A cover is needed, 120 times a year, for the upright rack drive at one end of a laser cutter's gantry, which accelerates at 1 g amid sparks and dust. From the drive's axis (forward, outward) and the top of its seat (up), the drive is 130 mm square and 296 high with its plugs to the rear; a cable tray crosses 110 to 240 mm behind, its underside 275 up; and a bellows' end plate stands 70 to 75 mm inward, reaching 344 forward and 310 up. The seat's outer edge, 83 mm out, has M6 threads 75 and 125 mm forward, 16 down; two setting screws at -65 and +45 mm, 6 up, must stay within a key's reach from outside, a guard in front rises to 52 mm, and the bed's cladding ends 70 mm below.

The gantry carries this cover at 1 g, so it should be light and simple: one 2 mm DC01 sheet, laser-cut, with three flanges 170 mm deep folded inward from its outer face. The top clears the drive by 15 mm. The flanges reach 10 mm past the bellows' end plate, so the top and front ones overlap it.

The rear upper corner is stepped to pass 1 mm under and 1 mm beside the cable tray. The front flange ends 3 mm above the guard. The outer face hangs lower, over the seat's edge, and stays 15 mm above the cladding.

Two M6 screws in that edge hold the box. It weighs about 5.4 kg, centred some 200 mm above them, so 1 g puts 5.4 x 9.81 x 200 / 50 = 212 N on each. A slot of 145 x 20 mm lets a key reach both setting screws with the box on. It is powder-coated.

The model, in build123d:

```python
"""Near end box, drawn from the machine's datum: x forward, z up, outward toward -y.

The drive's axis stands at x -1255, y -1040, and the top of its seat at z 855. The box is built on the far (+y) side, then mirrored.
"""

from build123d import *

T = 2  # sheet of all covers, bent at an inside radius of T
B = 2 * T  # outside radius of a bend
CORNER_GAP = 0.3  # between two legs at a closed corner; this box has none
Y_PINION = (-1255, 1040)
SEAT_Z = (830, 855)
END_BOX_X, END_BOX_Y, END_BOX_TOP, END_BOX_LOW = (-1495, -900), (955, 1125), 1168, 910
TRAY_X, TRAY_Z = (-1495, -1365), (1130, 1215)
X, Y, Z = Vector(1, 0, 0), Vector(0, 1, 0), Vector(0, 0, 1)
SIDES = (-1, 1)  # near, far
ADD, CUT = Mode.ADD, Mode.SUBTRACT
CLEAR = {3: 3.2, 4: 4.5, 5: 5.5, 6: 6.6, 8: 9, 10: 11, 12: 13.5}  # ISO 273


def frame(origin, z_dir, x_dir=None):
    return Location(Plane(origin=origin, x_dir=x_dir, z_dir=z_dir))


def within(outer, inner):
    return [a * b for a in outer for b in inner]


END_BOX_SCREWS = [frame((x, s * END_BOX_Y[1], 839), s * Y) for s in SIDES for x in (-1180, -1130)]


def rod(places, d, span, mode=ADD):
    with Locations(*within(places, [Pos(0, 0, sum(span) / 2)])):
        Cylinder(d / 2, abs(span[1] - span[0]), mode=mode)


def drill(places, d, depth):
    rod(places, d, (-depth, 0), CUT)


def plane_at(axis, at):
    """The sketch plane across an axis; its coordinates are (y, z), (x, z) or (x, y)."""
    return Plane.YZ.offset(at) if axis == X else Plane.XZ.offset(-at) if axis == Y else Plane.XY.offset(at)


def prism(axis, points, span, mode=ADD):
    """An outline extruded along an axis; a third number rounds that corner."""
    turn = sum(a[0] * b[1] - a[1] * b[0] for a, b in zip(points, [*points[1:], points[0]]))
    with BuildSketch(plane_at(axis, span[0])) as outline:
        Polygon(*[p[:2] for p in (points if turn > 0 else points[::-1])], align=None)
        for u, v, radius in (p for p in points if len(p) == 3):
            fillet(outline.vertices().sort_by_distance((u, v, 0))[0], radius)
    extrude(outline.sketch, amount=span[1] - span[0], dir=axis, mode=mode)


def flange(start, end, back, way, length, closed=(False, False)):
    """A square bend along the outer corner start to end, and its leg toward way; the sheet that it leaves lies toward back and ends B short of the corner.
    At a closed end the leg runs on past the bend to meet its neighbour in a box corner."""
    along = Vector(end) - Vector(start)
    before, past = ((B + 1 - T - CORNER_GAP) * shut for shut in closed)
    with BuildSketch(Plane(origin=start, x_dir=back, z_dir=back.cross(way))) as bend:
        with Locations((B, B)):
            Circle(B)
            Circle(B - T, mode=CUT)
        Rectangle(B, B, align=Align.MIN, mode=Mode.INTERSECT)
    extrude(bend.sketch, amount=along.length, dir=along.normalized())
    with BuildSketch(Plane(origin=Vector(start) - along.normalized() * before, x_dir=back, z_dir=back.cross(way))) as leg:
        with Locations((0, B)):
            Rectangle(T, length - B, align=Align.MIN)
    extrude(leg.sketch, amount=before + along.length + past, dir=along.normalized())


def slots(places, length, width, depth):
    with BuildSketch(*[Plane(p) for p in places]) as outline:
        SlotOverall(length, width)
    extrude(outline.sketch, amount=-depth, mode=CUT)


def end_box():
    (x0, x1), (y0, y1), top, low, step = END_BOX_X, END_BOX_Y, END_BOX_TOP, END_BOX_LOW, TRAY_X[1] + 1
    under = TRAY_Z[0] - 1
    with BuildPart() as box:
        prism(Y, [(x1 - B, top - B), (step, top - B), (step, under), (x0 + B, under), (x0 + B, low), (-1370, low), (-1370, 875), (-1355, 875), (-1355, 800), (-960, 800), (-960, 870), (x1 - B, 870)], (y1 - T, y1))
        flange((step, y1, top), (x1 - B - 1, y1, top), -Z, -Y, y1 - y0)
        flange((x1, y1, low), (x1, y1, top - B - 1), -X, -Y, y1 - y0)
        flange((x0, y1, low), (x0, y1, under), X, -Y, y1 - y0)
        slots([frame((Y_PINION[0] - 10, y1, SEAT_Z[1] + 2), Y, X)], 145, 20, T)  # a key reaches the jack screws
        drill(END_BOX_SCREWS, CLEAR[6], T)
    return box.part


far_piece = end_box()

with BuildPart() as piece:
    mirror(far_piece, about=Plane.XZ)

result = piece.part
```
